Side plate at the driven end of a short belt conveyor, one on each side. Datum: the drum's axis, x toward the conveyor's middle, y up, in mm.
- The drum's fixed axle, Ø20, passes through at (0, 0). The belt runs round it at radius 32, 3 mm from the plate's inner face.
- An end block outside takes the axle's torque, on M6 screws at (±20, -32).
- A cross plate 20 thick carries the conveyor. It butts on the inner face from y -63 to -43, with M6 at x -8, 42 and 92, y -53.
- A side rail 30 high lies outside, centred on y -5, from x 82 on. M6 at x 130 and 210.
- A tie bar butts inside, M5 at (102, -5).
- Load: about 170 N down at x 250, through the rail.
- The same part must serve left and right. 50 a year.

All the neighbours meet this part on two parallel faces, so it can be a flat plate: 8 mm aluminium 6061-T6, laser cut, with screw holes and threads made in a jig.

The outline follows the neighbours. Round the drum it rises to 32 mm, level with the belt, and covers the roller's end. Below, it reaches 65 mm, 2 mm past the cross plate. Behind, it narrows to a tail 30 mm high that backs the rail as far as x 225, so two screws 80 mm apart hold the rail straight.

The tail starts at x 169. There the load gives 170 x 81 = 13.8 N m, and the tail alone, without the rail's help, would see 13,800 / 1,200 = 11.5 MPa.

The axle hole is 20.4 mm, a loose fit, because the end block holds the axle. The block's M6 threads go right through the plate, so either face can be the outer one.

CAD program (CadQuery, mm):

```python
"""Front cheek."""

import cadquery as cq

ROLLER_X = 958
ROLLER_Z = 703
ROLLER_R = 30
BELT_T = 2
AXLE_R = 10
CHEEK_T = 8
BLOCK_SCREW = (20, -32)
RAIL_X = 1040
RAIL = (40, 30, 3)
SIDE_RAIL_Z = 698
RAIL_SCREW_X = (48, 128)
CROSS_X = 1000
CROSS_Z = 640
CROSS_T = 20
CROSS_SCREW_X = (-50, 0, 50)
BAR_INSET = 20
CLEAR = {2.5: 2.9, 3: 3.4, 4: 4.5, 5: 5.5, 6: 6.6, 8: 9, 10: 11, 12: 13.5}

BLOCK_SCREWS = [(s * BLOCK_SCREW[0], BLOCK_SCREW[1]) for s in (-1, 1)]
RAIL_V = SIDE_RAIL_Z - ROLLER_Z
FRONT_RAIL = RAIL_X - ROLLER_X
CROSS_V = CROSS_Z + CROSS_T / 2 - ROLLER_Z


def cheek(rail, drop):
    """Its tail runs on behind the side rail."""
    nose, body, long, low, high = ROLLER_R + BELT_T, rail + 87, rail + RAIL_SCREW_X[1] + 15, RAIL_V - RAIL[1] / 2, RAIL_V + RAIL[1] / 2
    return (
        cq.Workplane("XY")
        .moveTo(-nose + 4, -drop)
        .lineTo(body - 4, -drop)
        .tangentArcPoint((body, -drop + 4), relative=False)
        .lineTo(body, low - 8)
        .tangentArcPoint((body + 8, low), relative=False)
        .lineTo(long - 4, low)
        .tangentArcPoint((long, low + 4), relative=False)
        .lineTo(long, high - 4)
        .tangentArcPoint((long - 4, high), relative=False)
        .lineTo(nose + 5, high)
        .tangentArcPoint((nose, high + 5), relative=False)
        .lineTo(nose, nose - 16)
        .tangentArcPoint((nose - 16, nose), relative=False)
        .lineTo(0, nose)
        .tangentArcPoint((-nose, 0), relative=False)
        .lineTo(-nose, -drop + 4)
        .tangentArcPoint((-nose + 4, -drop), relative=False)
        .close()
        .extrude(CHEEK_T)
        .faces(">Z")
        .workplane(origin=(0, 0, 0))
        .pushPoints([(0, 0)])
        .hole(2 * AXLE_R + 0.4)
        .pushPoints(BLOCK_SCREWS)
        .hole(6)
        .pushPoints([(rail + x, RAIL_V) for x in RAIL_SCREW_X])
        .hole(CLEAR[6])
        .pushPoints([(rail + BAR_INSET, RAIL_V)])
        .hole(CLEAR[5])
    )


plate = cheek(FRONT_RAIL, ROLLER_Z - CROSS_Z + 2)
result = (
    plate.faces(">Z")
    .workplane(origin=(0, 0, 0))
    .pushPoints([(CROSS_X - ROLLER_X + x, CROSS_V) for x in CROSS_SCREW_X])
    .hole(CLEAR[6])
)
```
